If a robot's dirty-water tank overfills, a floating ball must shut the suction opening in the tank's cover before water reaches the blower. This part keeps the ball under that opening.

- The cover is glass-filled polypropylene, flat underneath round a 24 mm hole, the ball's seat. The nearest of its ribs, 15 mm deep, stands 34.8 mm from the hole's axis. The cover's flat underside is the datum.
- Ball: hollow, 30 mm across, 4 g. It must rise freely and never leave.
- All the blower's air, up to about 11 L/s, passes through the part on its way to the hole. It must not carry the ball up.
- Work normally stops with the water 40 mm below the datum; the ball must still be clear of its seat then.
- A washable foam sock, 6 mm thick, is pulled over the part from below.
- Dirty water and detergent. One per machine, 2,000 a year.

Slow air is the main need, so nearly two thirds of the wall is open. Twelve slots, three a side, are 11 wide and 63 high: 8,300 mm² in all, of which 4,900 is still above the water when work stops. At 11 L/s the air then enters at about 2.3 m/s, too slow to lift 4 g. Bars 3 wide remain between them, much closer together than the ball is wide.

The cage is a square cup, 50 across and 68 deep, with 2 mm walls. With its sock on it reaches 31 from the hole's axis, 3.8 short of the nearest rib. Inside it is at least 43 wide, so the ball can't jam. The ball floats about 10 deep. With the water 40 below the cover its top is still some 20 under the seat.

It is moulded in the cover's own material, so that the two can be hot-plate welded. An unbroken band 3 high at the rim gives the weld a full ring. The walls draw with 1 degree of draft, which also helps the sock on, and a slide on each side forms the slots.

CAD program (CadQuery, mm):

```python
"""Float cage, drawn where it sits in the robot: z points up, the cover's underside is at z = LID_SEAT (480), and the hole's axis at CAGE_AT."""

import cadquery as cq

DRAFT = 1  # degrees, on moulded faces
THIN = 2
LID_SEAT = 480
CAGE_AT = (-102, -88)
CAGE = (50, 50, 5)
CAGE_Z = 412
CAGE_SLOT, CAGE_PITCH, CAGE_BAND = 11, 14, 3  # wide slots keep the air too slow to draw the float up


def cage_room(depth):
    wide, high, r = CAGE
    profile = cq.Sketch().rect(wide - 2 * depth, high - 2 * depth).vertices().fillet(r - depth)
    seat = cq.Plane(origin=(*CAGE_AT, LID_SEAT), xDir=(1, 0, 0), normal=(0, 0, -1))
    return cq.Workplane(seat).placeSketch(profile).extrude(LID_SEAT - CAGE_Z - depth, taper=DRAFT)


# Each slot runs through both opposite walls
floor = cq.Workplane("XY", origin=(*CAGE_AT, CAGE_Z + THIN))
slot_height = LID_SEAT - CAGE_BAND - (CAGE_Z + THIN)
slots_x = floor.rarray(1, CAGE_PITCH, 1, 3).rect(CAGE[0] + 4 * THIN, CAGE_SLOT).extrude(slot_height)
slots_y = floor.rarray(CAGE_PITCH, 1, 3, 1).rect(CAGE_SLOT, CAGE[1] + 4 * THIN).extrude(slot_height)

cage = cage_room(0).cut(cage_room(THIN)).cut(slots_x).cut(slots_y)

result = cage
```
